One of two side plates in a swivelling wheel fork under a 30 t cart. Datum: the swivel's axis, and the underside of the fork's top plate.
- Wheel axle: 200 mm behind the axis, 237 below the datum. The floor is 462 below.
- At this side the axle ends in a 79.97 mm head, which must slide endways while a nut at the far side clamps the wheels' bearings.
- The top plate runs from 165 ahead of the axis to 190 behind.
- A cross plate 90 mm deep joins both side plates, 100 to 125 ahead of the axis.
- The fork carries 114 kN at worst, half on each side plate.
- The part is welded to both plates, and welding moves the axle's line.
- 120 a year, for indoor floors.

The axle's head has to slide here, so the bore is 80 mm and is finished after the fork is welded, in line with the opposite one. Three 6.6 mm holes take the fixture's screws for that. The front one is 75 mm ahead of the axis, which leaves 21.7 mm between its edge and the cross plate; at 95 ahead only 1.7 mm would be left, and the weld would run over it. The opposite plate's designer is asked to put its front hole 75 ahead too. The plate is 25 mm S355, laser cut; the three holes are drilled, as they are too small for a laser in this thickness. The laser cuts the bore at 74 mm, to leave 3 mm all round for boring; cut at 80, it would have nothing left to bore once welding has moved it. The laser's drawing is taken from make_head_cheek_blank(), which has to be called for it; the program's result is the finished plate. Half of 114 kN on the bore is 57,000 / (80 x 25) = 28.5 MPa. The top edge is 295 mm long, and the axle hangs 187 mm behind its middle; bending and thrust there add up to about 37 MPa, which suits a welded edge. In front the plate overlaps the cross plate by 10 mm, and by at least 22 below, to leave room for welds. Round the bore at least 30 mm of steel remains, and the lowest edge stays 155 mm above the floor.

The part in build123d (millimetres):

```python
"""Head cheek.

The origin is on the floor under the swivel's axis: x runs backward and y up, so the underside of the top plate is y = 462.
"""

import math
from functools import cache
from build123d import *

TRAIL = 200
WHEEL_D = 450
AXLE_Z = WHEEL_D / 2
CLAMP_HOLE = 6.6
FORK_T = 25
FORK_Z = 462
BRACE_H = 90
FORK_PLATE = (-165, 190, 205)
AXLE_HEAD = 80
BORE_STOCK = 3  # left all round by the laser, for boring after welding
CUT = Mode.SUBTRACT


def outline(*corners, mode=Mode.ADD):
    turn = sum(a[0] * b[1] - b[0] * a[1] for a, b in zip(corners, corners[1:] + corners[:1]))
    Polygon(*(corners if turn > 0 else corners[::-1]), align=None, mode=mode)


def holes(d, points):
    with Locations(*points):
        Circle(d / 2, mode=CUT)


def corners_at(sketch, *points):
    return [v for v in sketch.vertices() if any(math.dist((v.X, v.Y), p) < 0.01 for p in points)]


CHEEK_CLAMPS = [(-75, FORK_Z - 60), (TRAIL - 30, FORK_Z - 60), (TRAIL - 85, AXLE_Z + 30)]  # the front one is clear of the cross plate's weld


def cheek(bore):
    low = [(TRAIL - 50, AXLE_Z - 70), (TRAIL + 70, AXLE_Z - 70)]
    with BuildPart() as side:
        with BuildSketch() as sketch:
            outline((-135, FORK_Z), (-135, FORK_Z - BRACE_H - 15), *low, (TRAIL + 70, AXLE_Z + 80), (FORK_PLATE[1] - 30, FORK_Z))
            fillet(corners_at(sketch, *low), 60)
            holes(bore, [(TRAIL, AXLE_Z)])
            holes(CLAMP_HOLE, CHEEK_CLAMPS)
        extrude(amount=FORK_T)
    return side.part


@cache
def make_head_cheek_blank():
    """As it is laser cut, drilled and welded in."""
    return cheek(AXLE_HEAD - 2 * BORE_STOCK)


@cache
def make_head_cheek():
    """As it is bored in the welded fork."""
    return cheek(AXLE_HEAD)


result = make_head_cheek()
```
